- Closes the rope pulley, lever and angle sensor at the right hip of a worn lifting aid, and keeps clothes and fingers out.
- Datum: hip axis on the frame plate's outer face; X up the spine, Y to the back, Z outward.
- The plate is flat to about Y 65, then bends inward by 19° at a radius of 55 mm. The cover's edge follows it.
- Plate holes of 3.4 mm, reached from the body side, at (−39, 42), (55, −34) and (74, 40).
- Parts inside reach 61 mm from the axis and 43 mm from the plate. Toward the back the rope's anchor, its sheath and a lead reach further; past Y 74 they stay within 30 mm of the plate.
- The 6 mm sheath enters at (16, 122, −4.5), parallel to the bent plate, in a rubber grommet with a 9.2 mm neck.
- The cover must come off with the rope in place.
- Room outward: 78 mm, for narrow aisles.
- Knocks, dust, sweat. 60 a year.

Sixty a year don't pay for a mould, so the cover is printed in PA12 powder. That also lets bosses, webs and a bent edge come in one piece.

The wall is 1 mm. The body is round about the axis and 48 mm high, which leaves 4 mm between its flat inside and the highest part. At about Y 62 the face turns down by 24° toward the back, where little height is needed.

Three 7 mm bosses, 14 mm high, take thread-forming screws from the body side, so no screw shows outside. A 2.4 mm web ties each one to the wall.

The grommet's hole runs on as a 6.4 mm slot to the edge, so the cover lifts off over the sheath.

A ring groove of 96 mm marks the face. It is 0.6 mm deep, and a band behind it keeps 1.2 mm of material there. The crown's edge is rounded by 10 mm so that it doesn't catch on shelves.

The part in CadQuery (millimetres):

```python
"""Right hip cover."""

import math
import cadquery as cq

PILOT = 2.3
WALL = 1
SHEATH_D = 6
HIP_R, HIP_CENTRE, ARM_T, HIP_FRONT, HIP_REAR = 70, (4, -1), 6.35, 9, 11
ARM_KINK = 74
ARM_TILT = 19
ARM_KINK_R = 55
HIP_COVER_SCREWS = [(-39, 42), (55, -34), (74, 40)]
HIP_COVER_H, HIP_COVER_EDGE, HIP_COVER_CREASE, HIP_RING = 48, 10, 62, 96
FERRULE = (16, 122, -4.5)


def sin(degrees):
    return math.sin(math.radians(degrees))


def cos(degrees):
    return math.cos(math.radians(degrees))


def polar(r, angle):
    return r * cos(angle), r * sin(angle)


def beside(corners, gap):
    """The corners of a line that runs beside another, so far to its left."""
    points = [cq.Vector(*c) for c in corners]
    normals = [cq.Vector(a.y - b.y, b.x - a.x).normalized() for a, b in zip(points, points[1:])]
    turns = zip([normals[0], *normals], [*normals, normals[-1]])
    return [(p + (m + n) * (gap / (1 + m.dot(n)))).toTuple()[:2] for p, (m, n) in zip(points, turns)]


def hip_plan(inset, top):
    """Round about the axis, with a tongue toward the back."""
    r, fillet = HIP_R - inset, 22 + inset
    centre = cq.Vector(*HIP_CENTRE)
    front = centre + cq.Vector(*polar(r, -HIP_FRONT))
    low = centre + cq.Vector(*polar(r, 200))

    # the round between the disc and the rear side of the tongue
    foot = cq.Vector(inset - 30, 0)
    along = cq.Vector(sin(HIP_REAR), 1).normalized()
    gap = foot + cq.Vector(-along.y, along.x) * fillet - centre
    b = gap.dot(along)
    run = -b + math.sqrt(b**2 - gap.dot(gap) + (r + fillet) ** 2)
    on_side = foot + along * run
    on_disc = centre + (gap + along * run) * (r / (r + fillet))

    return (
        cq.Workplane("XY", origin=(0, 0, -37))
        .moveTo(inset - 30 + top * sin(HIP_REAR), top)
        .lineTo(on_side.x, on_side.y)
        .tangentArcPoint((on_disc.x, on_disc.y), relative=False)
        .threePointArc((low.x, low.y), (front.x, front.y))
        .lineTo(front.x + (top - front.y) * sin(HIP_FRONT) / cos(HIP_FRONT), top)
        .close()
    )


def hip_body(inset):
    """The hip cover's outer body, or with an inset the room in it."""
    foot, brow, crease, end = beside([(115, -37), (134, 16), (HIP_COVER_CREASE, HIP_COVER_H), (-80, HIP_COVER_H)], inset)
    slope = math.degrees(math.atan2(HIP_COVER_H - 16, 134 - HIP_COVER_CREASE))
    back = (60 - inset) * math.tan(math.radians(slope / 2))
    side = (
        cq.Workplane("YZ", origin=(-80, 0, 0))
        .moveTo(*foot)
        .lineTo(*brow)
        .lineTo(crease[0] + back * cos(slope), crease[1] - back * sin(slope))
        .tangentArcPoint((crease[0] - back, crease[1]), relative=False)
        .lineTo(*end)
        .lineTo(-80, foot[1])
        .close()
        .extrude(200)
    )
    body = hip_plan(inset + 1, 150).extrude(HIP_COVER_H - inset + 37).intersect(side)
    body = body.edges().filter(
        lambda e: e.Center().y > 110 and e.Center().x > 50 and e.BoundingBox().zlen > 35
    ).fillet(22 - inset)
    crown = body.faces().filter(lambda f: f.normalAt().z > 0.8)
    return crown.edges("(not |X) or >Y").fillet(HIP_COVER_EDGE - inset)


def arm_room():
    """All that lies below the top of the arm."""
    back = ARM_KINK_R * math.tan(math.radians(ARM_TILT / 2))

    def tilted(s):
        return (
            ARM_KINK + s * cos(ARM_TILT) + ARM_T / 2 * sin(ARM_TILT),
            -ARM_T / 2 - s * sin(ARM_TILT) + ARM_T / 2 * cos(ARM_TILT),
        )

    return (
        cq.Workplane("YZ", origin=(-90, 0, 0))
        .moveTo(-HIP_R - 8, -80)
        .lineTo(-HIP_R - 8, 0)
        .lineTo(ARM_KINK - back, 0)
        .tangentArcPoint(tilted(back), relative=False)
        .lineTo(*tilted(70))
        .lineTo(tilted(70)[0], -80)
        .close()
        .extrude(220)
    )


def hip_cover():
    cover = hip_body(0).cut(hip_body(WALL)).cut(arm_room())
    cover = cover.union(cq.Workplane("XY").pushPoints(HIP_COVER_SCREWS).circle(7 / 2).extrude(14))

    middle = hip_body(WALL / 2)
    for x, y in HIP_COVER_SCREWS:  # webs from the bosses to the wall
        web = (
            cq.Workplane("XY")
            .box(16, 2.4, 14, centered=(False, True, False))
            .rotate((0, 0, 0), (0, 0, 1), math.degrees(math.atan2(y, x)) if x < 60 else -10)
            .translate((x, y, 0))
            .intersect(middle)
        )
        cover = cover.union(web)

    pilot = (
        cq.Workplane("XZ")
        .polyline([(0, 0), (PILOT / 2, 0), (PILOT / 2, 11.5), (0, 11.5 + 0.3 * PILOT)])
        .close()
        .revolve(360, (0, 0), (0, 1))
    )
    for x, y in HIP_COVER_SCREWS:
        cover = cover.cut(pilot.translate((x, y, 0)))

    ring = (
        cq.Workplane("XY", origin=(0, 0, HIP_COVER_H - 1.8))
        .circle((HIP_RING + 4) / 2)
        .circle((HIP_RING - 4) / 2)
        .extrude(1)
    )
    groove = (
        cq.Workplane("XY", origin=(0, 0, HIP_COVER_H - 0.6))
        .circle((HIP_RING + 1.4) / 2)
        .circle((HIP_RING - 1.4) / 2)
        .extrude(0.6)
    )
    cover = cover.union(ring).cut(groove)

    # open to the rim, so that the cover comes off its sheath
    ferrule = cq.Workplane(FERRULE_AT).workplane(offset=-6)
    cover = cover.cut(ferrule.circle(9.2 / 2).extrude(21))
    return cover.cut(ferrule.center(0, 12.5).rect(SHEATH_D + 0.4, 25).extrude(21))


FERRULE_AT = cq.Plane(origin=FERRULE, xDir=(1, 0, 0), normal=(0, cos(ARM_TILT), -sin(ARM_TILT)))

result = hip_cover()
```
